Two uprights hold the front corners of a steel cabinet frame, one on each side. Each also carries the end of a hanging side panel and half of a console.

Heights count from the post's lower end, which stands on a 38.1 mm wide sill.

- Top rail: its upright leg lies against the post's inner side from 525 to 550 mm.
- The side panel bends inward above 541 mm, and the post must stay below that.
- Console: two M6 threads in front of the post, on its centreline at 37.9 and 489.9 mm. Their screws are driven from inside the cabinet.
- Side panel: two hooks, 6.35 mm thick and 16.5 mm tall, enter the outer side at 71.9 and 516.9 mm. They go in 7 mm high and then drop.
- Load: about 11 kg of panel and console, and a person leaning on the top with 200 N from the front.
- Left and right should be one part. 300 a year.

The post is a short upright with holes on all four sides, so I saw it from 38.1 mm square S235 tube with a 3.175 mm wall and drill it. It matches the sill's width and welds to it all round. At 538.9 mm it ends 2 mm below the panel's bend and overlaps the top rail by 14 mm.

The console's screws must clamp the front wall, not squeeze the tube. Their heads therefore pass a 13 mm hole in the rear wall and bear on the front one, which has 7.6 mm holes.

The hooks get 22 mm holes, which admit them in the raised position. These go through both side walls, so the same post serves left and right.

Leaning with 200 N gives about 100 N·m at the lowest screw holes. With both holes taken off, the stress there is about 30 MPa.

The model, in CadQuery:

```python
"""Front post."""

import cadquery as cq

TUBE = 38.1
TUBE_WALL = 3.175
TUBE_R = 5
CLEAR = {2: 2.4, 3: 3.4, 4: 4.5, 5: 5.5, 6: 6.6, 8: 9, 12: 13.5}
HEAD = {2: 3.8, 3: 5.5, 4: 7, 5: 8.5, 6: 10, 8: 13, 12: 18}
PANEL_SCREW_ZS = (76, 528)
POST_TOP = 577
HOOK_ZS = (110, 555)
HOOK_HOLE = 22


def square_bar(side, radius, length):
    return (
        cq.Workplane("XY")
        .rect(side, side)
        .extrude(length)
        .edges("|Z")
        .fillet(radius)
    )


def square_tube(side, wall, radius, length):
    return square_bar(side, radius, length).cut(square_bar(side - 2 * wall, radius - wall, length))


def bolt_holes(heights, d):
    """The head passes the near wall of the tube, and clamps the far one."""
    places = cq.Workplane("YZ").pushPoints([(0, z) for z in heights])
    shanks = places.circle((CLEAR[d] + 1) / 2).extrude(TUBE / 2, both=True)
    heads = (
        cq.Workplane("YZ")
        .pushPoints([(0, z) for z in heights])
        .circle((HEAD[d] + 3) / 2)
        .extrude(TUBE / 2)
    )
    return shanks.union(heads)


HOOK_HOLES = (
    cq.Workplane("XZ")
    .pushPoints([(0, z - TUBE) for z in HOOK_ZS])
    .circle(HOOK_HOLE / 2)
    .extrude(TUBE / 2, both=True)
)

result = (
    square_tube(TUBE, TUBE_WALL, TUBE_R, POST_TOP - TUBE)
    .cut(bolt_holes([z - TUBE for z in PANEL_SCREW_ZS], 6))
    .cut(HOOK_HOLES)
)
```
